A hydraulic ram stands on a plate that joins its valve base to the hinge below; 2,000 a year. Dimensions run from the ram's axis, "ahead" being the pump's side.

- Above: the valve base has a flat underside, with a flange 92 mm long (fore and aft) and 116 mm wide, and a pump boss 38 mm wide that ends 72 mm ahead. It has M6 tapped holes 32 mm ahead and behind, 44 mm to each side.
- Below: a hinge block, 40 x 32 mm, is welded on centrally. The hinge axis is 25 mm below the plate, between brackets that reach up to 22 mm from it.
- A lug for the pump's linkage, 6 x 18 mm, is welded on top, 53 mm ahead and 30 mm to one side. It pulls up with 3.9 kN.
- The crane's post leaves 52 mm of room behind the axis.
- The ram pushes down with 51 kN.

The 51 kN go almost straight from the valve base into the hinge block: 51,000 / (40 x 32) = 40 MPa. The plate mainly spreads and locates, so 8 mm of S355 is enough.

It measures 120 x 120 mm but sits off centre. It ends 72 mm ahead, flush with the pump boss, and 48 mm behind, which clears the post. That gives the lug a footing beside the boss. The lug's pull presses the plate up against the base's flat underside, so the screws are spared most of it.

Four 6.6 mm holes are countersunk from below to 13.5 mm, and the screw heads sit flush. Being 8 mm thick, the plate keeps over 4 mm of straight hole above each countersink.

The outline is laser cut; the holes are drilled and countersunk. Hinge block and lug are welded on before powder coating, so no welding heat reaches the valve base.

CAD program (CadQuery, mm):

```python
"""Ram plate."""

import cadquery as cq

PLATE = 8
CLEAR = {6: 6.6, 8: 9, 16: 17}                  # bolt holes
RAM_PLATE_BACK = 48
RAM_PLATE_FRONT = 72
RAM_PLATE_W = 120
FLANGE_SCREWS = (64, 88)
COUNTERSINK_D = 13.5
SIDES = (-1, 1)
FLANGE_SPOTS = [(i * FLANGE_SCREWS[0] / 2, j * FLANGE_SCREWS[1] / 2) for i in SIDES for j in SIDES]

result = (
    cq.Workplane("XY", origin=(-RAM_PLATE_BACK, 0, 0))
    .box(RAM_PLATE_BACK + RAM_PLATE_FRONT, RAM_PLATE_W, PLATE, centered=(False, True, False))
    .edges("|Z")
    .fillet(4)
    .faces("<Z")
    .workplane(origin=(0, 0, 0))
    .pushPoints(FLANGE_SPOTS)
    .cskHole(CLEAR[6], COUNTERSINK_D, 90)
)
```
